Between a small motor and its gears stands a plate that carries both. Datum: the motor's axis; y sideways, z up.

- Motor: 12 × 10 mm, with a boss 3.96 mm in diameter and 0.7 high, and M1.4 threads 2 deep at y ±4.5. It sits flat on one face. Its countersunk screws, M1.4 × 2.2, have small heads, 2 mm in diameter and 0.48 high.
- Two 1 mm gear pins at (0, 3.6) and (3.35, 1.8), fixed square. Their spacing must hold 3.8 ±0.02; at 3.76 the gears bind.
- Two pillars, 2.4 mm in diameter with 1.48 mm tails, at (4.6, -2.3) and (-4.6, 3.3), carry the gearbox's other plate.
- A 5.8 mm wheel turns round the second pin, 0.14 mm from the other face. The motor's pinion drives it, also at a spacing of 3.8 mm, and binds at 3.76 too.
- Room: 13 wide, z from -5.2 to 5.4.
- The motor must be replaceable.
- 20,000 a year, fed by machine.

Both faces must stay clear: the motor covers one, and a wheel sweeps the other at 0.14 mm. So every fastening ends flush.

The plate is stamped from 0.8 mm brass C260, just thicker than the motor's boss. The two motor screws enter from the gear side, into countersinks that put their heads 0.07 mm below the surface, since the wheel passes over one of them. The pillar holes are countersunk on the motor side, so the tails can be riveted flush before the motor goes on.

The pin holes are punched undersize, then reamed in a jig that guides the reamer, because punching alone won't hold ±0.02 mm and a free reamer follows the punched hole. The hole for the motor's boss must be reamed in the same jig, and keep its distance from the second pin to ±0.01 mm: the boss's play can bring the pinion 0.02 mm nearer, and at 0.04 mm it binds. At 0.985 mm the pin holes grip the 1 mm pins by a press fit. The outline is 12.6 × 9.8 mm. One corner is cut off by 4.2 mm, which shows a feeder which way round the plate lies.

The model, in build123d:

```python
"""Motor plate. The gear pins are pressed in flush, and the pillars riveted in flush, before the motor covers them.

The sketch's x and y are the brief's y and z, but the origin lies 6.1 below the motor's axis.
The plate's thickness runs from the gears' face at 0 to the motor's face at 0.8.
"""

import math
from build123d import *

HEIGHT = 21.5
BARREL_W = 11
AXIS_Z = HEIGHT - BARREL_W / 2
CLEAR_D = 1.5
PLATE_T = 0.8
MODULE = 0.2
PINION_TEETH = 10
WHEEL_TEETH = 28
OUT_MODULE, OUT_PINION_TEETH, OUT_GEAR_TEETH = 0.3, 16, 26
CENTRES = MODULE * (PINION_TEETH + WHEEL_TEETH) / 2
MOTOR_Z = 6.1
MOTOR_AT = (0, MOTOR_Z)
TOP_PIN = (0, AXIS_Z - OUT_MODULE * (OUT_PINION_TEETH + OUT_GEAR_TEETH) / 2)
SIDE_ANGLE = math.degrees(math.asin((TOP_PIN[1] - MOTOR_Z) / 2 / CENTRES))
SIDE_PIN = (CENTRES * math.cos(math.radians(SIDE_ANGLE)), (TOP_PIN[1] + MOTOR_Z) / 2)
PRESS = 0.015
PIN_D = 1
PLATE_W, PLATE_CORNER, PLATE_CUT, PLATE_LOW, PLATE_TOP = 12.6, 0.5, 4.2, 1.35, 11.15
PILLARS = ((4.6, 3.8), (-4.6, 9.4))
RIVET_HOLE, RIVET_D = 1.5, 2
MOTOR_BOSS_D = 4
MOTOR_HOLES = 9
MOTOR_THREAD = 1.4
MOTOR_SCREW_HEAD = 2
MOTOR_HEAD_H = 0.48
HEAD_RIM = MOTOR_HEAD_H - (MOTOR_SCREW_HEAD - MOTOR_THREAD) / 2
HEAD_SUNK = 0.07  # the heads lie this far under the face that the wheel sweeps
COUNTERSINK_D = MOTOR_SCREW_HEAD + 2 * (HEAD_RIM + HEAD_SUNK)
MOTOR_SCREWS = ((-MOTOR_HOLES / 2, MOTOR_Z), (MOTOR_HOLES / 2, MOTOR_Z))


def plate_corners():
    """(y, z) round a gear plate; the cut corner shows a feeder which way round it lies."""
    w = PLATE_W / 2
    return [(PLATE_CUT - w, PLATE_LOW), (w, PLATE_LOW), (w, PLATE_TOP), (-w, PLATE_TOP), (-w, PLATE_LOW + PLATE_CUT)]


with BuildPart() as plate:
    with BuildSketch() as outline:
        Polygon(plate_corners(), align=None)
        fillet(outline.vertices(), PLATE_CORNER)
    extrude(amount=PLATE_T)
    with Locations(TOP_PIN, SIDE_PIN):
        Hole((PIN_D - PRESS) / 2)
    with Locations([(*at, PLATE_T) for at in PILLARS]):
        CounterSinkHole(RIVET_HOLE / 2, RIVET_D / 2, counter_sink_angle=90)
    with Locations(MOTOR_AT):
        Hole(MOTOR_BOSS_D / 2)
    with Locations([Location(at, (180, 0, 0)) for at in MOTOR_SCREWS]):
        CounterSinkHole(CLEAR_D / 2, COUNTERSINK_D / 2, counter_sink_angle=90)

result = plate.part
```
